We need a cover that closes the underside of a robot arm's foot, to keep dust and splashed coolant (IP54) from the wiring. The datum is the foot's floor face, which is bolted flat onto a stand.

The cover goes into a round recess, Ø158 and 6.5 mm deep. The recess floor has an O-ring of 150 mm bore and 2 mm cord, in a groove 1.5 mm deep. Inside that ring are four M3 threads, 7.5 mm deep, on a Ø142 circle at 45° to the foot's axes. Cap heads there are 3 mm high. Nothing may stand below the floor face.

The cover carries no load except the squeeze of the ring. It comes off for work on the connector. We build 1,000 a year.

The cover has to press evenly on an O-ring while only four screws hold it, so stiffness sets its thickness. The recess gives 6.5 mm. An M3 head takes 3 mm, and a 3 mm plate leaves 0.5 mm between the heads and the stand. A 2 mm plate would bow (3/2)³ = 3.4 times as much between the screws, and the ring has only 0.5 mm of squeeze to lose.

A flat disc needs no tooling, so I laser cut it from 5052-H32 sheet and anodise it against coolant. Its diameter is 157.4 mm, which leaves 0.3 mm all round in the recess. The four Ø3.4 holes sit on the Ø142 circle.

They lie inside the O-ring, so the screw heads must seat flat on the plate. Even then dry metal heads would miss IP54: coolant that creeps under one goes up the hole and round the ring. So I have each screw fitted with a bead of flexible, coolant-resistant sealant under its head, all round the hole, and renewed whenever the cover comes off; the 0.5 mm below the heads is too little for a 1 mm sealing washer. That is the weak point of the seal, and worth checking in the splash test.

The model, in FreeCAD:

```python
"""Foot cover. It shuts the foot from below. z = 0 is its underside, 3.5 mm above the foot's floor face; z points up into the foot."""

import math
import FreeCAD as App
import Part
from FreeCAD import Vector

COVER_SEAT = 158
COVER_THICK = 3
COVER_PLAY = 0.6
COVER_CIRCLE = 142
COVER_SCREW = (3, 8)  # fitted with sealant under each head: the holes lie inside the O-ring
CLEAR = {2.5: 2.9, 3: 3.4, 4: 4.5, 5: 5.5, 6: 6.6}


def polar(r, angle, z=0):
    return Vector(r * math.cos(math.radians(angle)), r * math.sin(math.radians(angle)), z)


def circle_angles(count, start=0):
    return [start + k * 360 / count for k in range(count)]


BOLT_ANGLES = circle_angles(4, 45)

cover = Part.makeCylinder((COVER_SEAT - COVER_PLAY) / 2, COVER_THICK)
holes = [Part.makeCylinder(CLEAR[COVER_SCREW[0]] / 2, COVER_THICK + 2, polar(COVER_CIRCLE / 2, a, -1))
         for a in BOLT_ANGLES]

result = cover.cut(holes)
Part.show(result)
```
